- Middle of a toy robot's elbow; it holds the servo that bends the forearm. 60,000 a year serve both arms.
- Datum: elbow axis x; forearm toward −z.
- Servo: output on the axis toward +x. Body x = −11.4 to 11.1, 12 wide, z = 5.9 to −16.6. Lug underside x = 4.6, 2 mm screw at z = −19.1. The lead leaves at z = 5.9 with a plug of 7.8 × 4.5.
- Fork of the upper arm: cheeks at x = ±13.4, 28 diameter. Its +x cheek has a 24.1 spigot reaching in to x = 11.4; its −x cheek has a 6.4 bore from x = −13.4.
- Fork's stops: on the −x side, radius 8.8 to 12.8, for 90° of travel and 5° more at each end. The lead coils inside them.
- Forearm shells: two bulkheads, whose facing sides lie at z = −16.5 and −22.9, with a notch 16 wide.
- Load: 25 N at the hand, 78 from the axis.

The servo's shaft should turn the arm and not carry it, so the drum brings its own bearings. Its open end, bored about 24.5 mm, runs on the fork's spigot. A 6.2 mm stub at the closed end runs in the bore.

It is an ABS moulding, 28 mm in diameter and 26.2 mm long. A tail encloses the servo's far end and fits the forearm's notch. Two pairs of ledges on the tail stand between the bulkheads, so the forearm can't pull off.

At the stop the hand's load makes 25 N × 78 mm / 10.4 mm = 190 N. One lug, 3.2 mm deep and about 6 mm wide, takes it at about 10 MPa in shear.

The servo slides in from +x between ribs, and one screw through its far lug holds it. A window of 9 by 5.2 mm passes the lead with its plug on. Turned round, the same drum fits the other arm.

CAD program (CadQuery, mm):

```python
"""Elbow drum. The barrel's middle band, which carries the elbow servo. Ribs hold the servo's head, and its lead slides in between them."""

import math
import cadquery as cq

WALL, LIMB_WALL, RIB = 2.0, 1.6, 1.6
DRAFT = 1.0
RIB_DRAFT = 0.8
FIT_DRAFT = 0.6
PLAY = 0.15  # a side, in journals and seats
GAP = 0.3  # between shells that pass each other
LEAD_IN = 0.4
SMALL_PILOT_D = 1.65
SERVO_NEAR = 5.9
SERVO_FAR = 16.6
SERVO_WIDE = 12.0
SERVO_LUG_AT = 16.0
SERVO_HOLES = (-8.3, 19.1)
SMALL_CAP = (9.6, 2.0, 6.4, 2.0)
ELBOW_R = 14.0
DRUM_HALF = 13.1
DRUM_TAIL = 24.5
ELBOW_STUB = 3.2
ELBOW_LUG = (8.8, 12.0, 17.0)
DRUM_WINDOW = (9.0, 5.2)
DRUM_RIB = 1.2
ELBOW_SERVO_X = -11.4
BULKHEADS = (-15.0, -22.8)


def slope(degrees):
    return math.tan(math.radians(degrees))


def rod(start, way, long, d, draft):
    """A cone on the x axis, of diameter d at its start; it widens along the way (1 or -1) by the draft."""
    return cq.Workplane(
        obj=cq.Solid.makeCone(d / 2, d / 2 + long * slope(draft), long, cq.Vector(start, 0, 0), cq.Vector(way, 0, 0))
    )


def slab(xs, ys, zs):
    """A box along x; it has these sizes at the first x and widens towards the second."""
    start, end = xs
    wide, high = abs(ys[1] - ys[0]), abs(zs[1] - zs[0])
    more = 2 * abs(end - start) * slope(FIT_DRAFT)
    return (
        cq.Workplane("YZ", origin=(start, 0, 0))
        .center(sum(ys) / 2, sum(zs) / 2)
        .rect(wide, high)
        .workplane(offset=end - start)
        .rect(wide + more, high + more)
        .loft(ruled=True)
    )


def about(middle, size):
    return middle - size / 2, middle + size / 2


def turned(profile, at=(0, 0, 0)):
    """A profile of (x, radius), revolved about x."""
    return cq.Workplane("XZ", origin=at).polyline(profile).close().revolve(360, (0, 0), (1, 0))


TAIL_HALF = SERVO_WIDE / 2 + 0.2 + LIMB_WALL
DRUM_BRIDGE = ELBOW_SERVO_X + SERVO_LUG_AT

floor, gap = ELBOW_SERVO_X, DRUM_WINDOW[0] / 2 + PLAY
room = rod(floor, 1, 2 * DRUM_HALF, 2 * (ELBOW_R - WALL), FIT_DRAFT).union(
    slab((floor, DRUM_HALF), about(0, SERVO_WIDE + 0.2), (-DRUM_TAIL + WALL, 0))
)
for s in (1, -1):
    room = room.cut(slab((DRUM_BRIDGE, floor), (s * gap, s * (gap + DRUM_RIB)), (SERVO_NEAR + GAP, ELBOW_R)))
    room = room.cut(slab((DRUM_BRIDGE, floor), (s * (SERVO_WIDE / 2 + 0.2), s * ELBOW_R), about(0, DRUM_RIB)))
room = room.cut(slab((DRUM_BRIDGE, floor), about(0, 5), (-DRUM_TAIL, -SERVO_FAR - GAP)))

part = rod(DRUM_HALF, -1, 2 * DRUM_HALF, 2 * ELBOW_R, -FIT_DRAFT).union(
    slab((-DRUM_HALF, DRUM_HALF), about(0, 2 * TAIL_HALF - 0.3), (-DRUM_TAIL + 0.3, 0))
)
for z in (BULKHEADS[0] - RIB - 1.7, BULKHEADS[1] + 0.4):
    part = part.union(slab((-DRUM_HALF, DRUM_HALF), about(0, 2 * TAIL_HALF + 3), (z, z + 1.3)))
part = part.cut(room)

# The servo's lead leaves by the first window; the second cores out the screw block.
wide, high = DRUM_WINDOW
part = part.cut(slab((ELBOW_SERVO_X + 0.5, -DRUM_HALF - 0.5), about(0, wide), (SERVO_NEAR, SERVO_NEAR + high)))
part = part.cut(slab((DRUM_BRIDGE - 7, -DRUM_HALF - 0.5), about(0, 5.6), (-DRUM_TAIL + WALL, -SERVO_FAR)))

# A thread-forming screw's hole, with its lead-in.
pilot_r, deep = SMALL_PILOT_D / 2, 7.1
part = part.cut(
    turned(
        [(0, 0), (0, pilot_r + LEAD_IN), (-LEAD_IN, pilot_r), (-deep, pilot_r - deep * slope(RIB_DRAFT)), (-deep, 0)],
        at=(DRUM_BRIDGE, 0, -SERVO_HOLES[1]),
    )
)

# The hollow stub.
r, tip = SMALL_CAP[2] / 2 - PLAY + 0.05, -DRUM_HALF - ELBOW_STUB
part = part.union(
    turned([(tip, 0), (tip, r - LEAD_IN), (tip + LEAD_IN, r - 0.03), (-DRUM_HALF, r), (-DRUM_HALF, 0)])
)
part = part.cut(rod(tip + LIMB_WALL, 1, floor - tip, 2 * (r - LIMB_WALL), DRAFT))

# The stop lug, a part of a ring about x.
r0, r1, half = ELBOW_LUG
lug = (
    cq.Workplane("XZ")
    .polyline([(-DRUM_HALF - 3, -r1), (-DRUM_HALF, -r1), (-DRUM_HALF, -r0), (-DRUM_HALF - 3, -r0)])
    .close()
    .revolve(2 * half, (0, 0), (1, 0))
    .rotate((0, 0, 0), (1, 0, 0), -half)
)
result = part.union(lug)
```
